Background: a rehabilitation cycle whose pedal radius a therapist sets to suit stiff knees. This part joins shaft to pedal. Distances outward are from its inner face, at the shaft.

- Shaft end: 15.04 mm, reaching 14 mm out, with an M6 thread in its end and a 5 × 5 × 12 square-ended key standing 2 mm proud.
- Pedal carrier: a 38 mm round block that slides along this part between 2 and 21 mm out. It locks with an M8 screw from the side, which has a 5.5 mm dog point.
- Pedal radius: 40 mm or less to 125 mm, in steps of 12 mm at most, with no creep.
- Fixed screw heads reach 0.3 mm out at 60 mm radius.
- Load: 400 N downward, 105 mm out, at any crank angle.
- Must come off for service with a standard M22 × 1 cycle puller.
- Quantity: 600 a year.

At 125 mm radius the load both bends and twists the arm. I choose a 15 by 10 mm bar, 5 to 15 mm out, so it clears the screw heads. At the innermost seat it sees 35 N m of bending and 38 N m of twist, about 270 MPa with the peaks added. Mild steel would yield; quenched and tempered 42CrMo4 keeps a factor above two.

Nine seats, 5.6 mm wide and 2 mm deep, take the screw's dog point from 37 to 125 mm, 11 mm apart. The pedal can't creep as it could on a plain clamp. An M5 thread in the tip takes an end stop for the block.

The hub is 28 mm across and 20 mm long, pressed on and keyed. Its mouth carries the M22 × 1 puller thread, with 3 mm of wall outside it.

It is milled from flat bar, worked from both faces, one edge and the tip, and the keyway is broached. The bar also has a shallow groove in its outer face and fine flutes along its edges.

The part in build123d (millimetres):

```python
"""Leg crank."""

from build123d import *

RIGHT, LEFT = SIDES = (-1, 1)
CUT = Mode.SUBTRACT
UP, DOWN = (Align.CENTER, Align.CENTER, Align.MIN), (Align.CENTER, Align.CENTER, Align.MAX)
PITCH = {3: 0.5, 4: 0.7, 5: 0.8, 6: 1, 8: 1.25, 10: 1.5}
CRANK_IN = 31
CRANK_OUT = 51
CRANK_BORE = 15
LEG_CRANK_KEY = (5, 12, 3, "B")
CRANK_L = 144
CRANK_BAR = (15, 10)
CRANK_HUB_D = 28
CRANK_BLEND = 8
SEAT_STEP, SEATS, SEAT_D, SEAT_DEEP = 11, 9, 5.6, 2  # seats for the dog point of the block's screw, from the largest radius inward
PULLER = (22, 1, 4)  # the thread for a cycle crank puller, M22x1: diameter, pitch, depth
CRANK_CAP = (21, 5.5)
PEDAL_BLOCK_D = 38


def tapped(d, depth, through=False):
    """A thread at each current location, down its z; a blind one is drilled three pitches deeper."""
    Cylinder(d / 2, depth, align=DOWN, mode=CUT)
    if not through:
        Cylinder(round(d - PITCH[d], 1) / 2, depth + 3 * PITCH[d], align=DOWN, mode=CUT)


def keyway_top(key, d):
    return d / 2 - key[2] + key[0] + 0.3


def keyway(key, d, z0, z1):
    with Locations((0, keyway_top(key, d) / 2, z0)):
        Box(key[0], keyway_top(key, d), z1 - z0, align=UP, mode=CUT)


def facing(origin, z, x=None):
    return Plane(origin, x_dir=x, z_dir=z).location


BAR_FROM = (CRANK_OUT - CRANK_IN - CRANK_BAR[1]) / 2
CRANK_GROOVE = (3, 1, 26, CRANK_L - 6)
TIP_THREAD = 10
RADIUS_RANGE = ((CRANK_HUB_D + PEDAL_BLOCK_D) / 2, CRANK_L - PEDAL_BLOCK_D / 2)
SEAT_RADII = [RADIUS_RANGE[1] - k * SEAT_STEP for k in range(SEATS)]
FLUTES, FLUTE_W, FLUTE_DEEP, FLUTE_FROM, FLUTE_SAW = [BAR_FROM + k for k in (2, 4, 6, 8)], 0.6, 0.3, 26, 20
FLUTE_Y = (CRANK_BAR[0] + FLUTE_SAW) / 2 - FLUTE_DEEP


def leg_crank_outline():
    with BuildSketch(mode=Mode.PRIVATE) as shape:
        Circle(CRANK_HUB_D / 2)
        Rectangle(CRANK_L, CRANK_BAR[0], align=(Align.MIN, Align.CENTER))
        fillet(shape.vertices().filter_by(lambda v: 1 < v.X < CRANK_HUB_D and abs(v.Y) > 1), CRANK_BLEND)
    return shape.sketch


with BuildPart() as crank:
    extrude(Plane.XY.offset(BAR_FROM) * leg_crank_outline(), CRANK_BAR[1])
    Cylinder(CRANK_HUB_D / 2, CRANK_OUT - CRANK_IN, align=UP)
    Hole(CRANK_BORE / 2)
    with Locations((0, 0, CRANK_OUT - CRANK_IN)):
        Cylinder(CRANK_CAP[0] / 2, CRANK_CAP[1], align=DOWN, mode=CUT)
        Cylinder(PULLER[0] / 2, PULLER[2], align=DOWN, mode=CUT)
    keyway(LEG_CRANK_KEY, CRANK_BORE, 0, CRANK_OUT - CRANK_IN)
    with BuildSketch(Plane.XY.offset(BAR_FROM + CRANK_BAR[1])):
        with Locations((sum(CRANK_GROOVE[2:]) / 2, 0)):
            SlotCenterToCenter(CRANK_GROOVE[3] - CRANK_GROOVE[2], CRANK_GROOVE[0])
    extrude(amount=-CRANK_GROOVE[1], mode=CUT)
    with BuildSketch(*[Plane.XY.offset(z - FLUTE_W / 2) for z in FLUTES]):
        with Locations(*[(FLUTE_FROM + CRANK_L / 2, s * FLUTE_Y) for s in SIDES]):
            SlotCenterToCenter(CRANK_L, FLUTE_SAW)
    extrude(amount=FLUTE_W, mode=CUT)
    with Locations(*[facing((r, CRANK_BAR[0] / 2, BAR_FROM + CRANK_BAR[1] / 2), (0, 1, 0)) for r in SEAT_RADII]):
        Cylinder(SEAT_D / 2, SEAT_DEEP, align=DOWN, mode=CUT)
    with Locations(facing((CRANK_L, 0, BAR_FROM + CRANK_BAR[1] / 2), (1, 0, 0))):
        tapped(5, TIP_THREAD)

result = crank.part
```
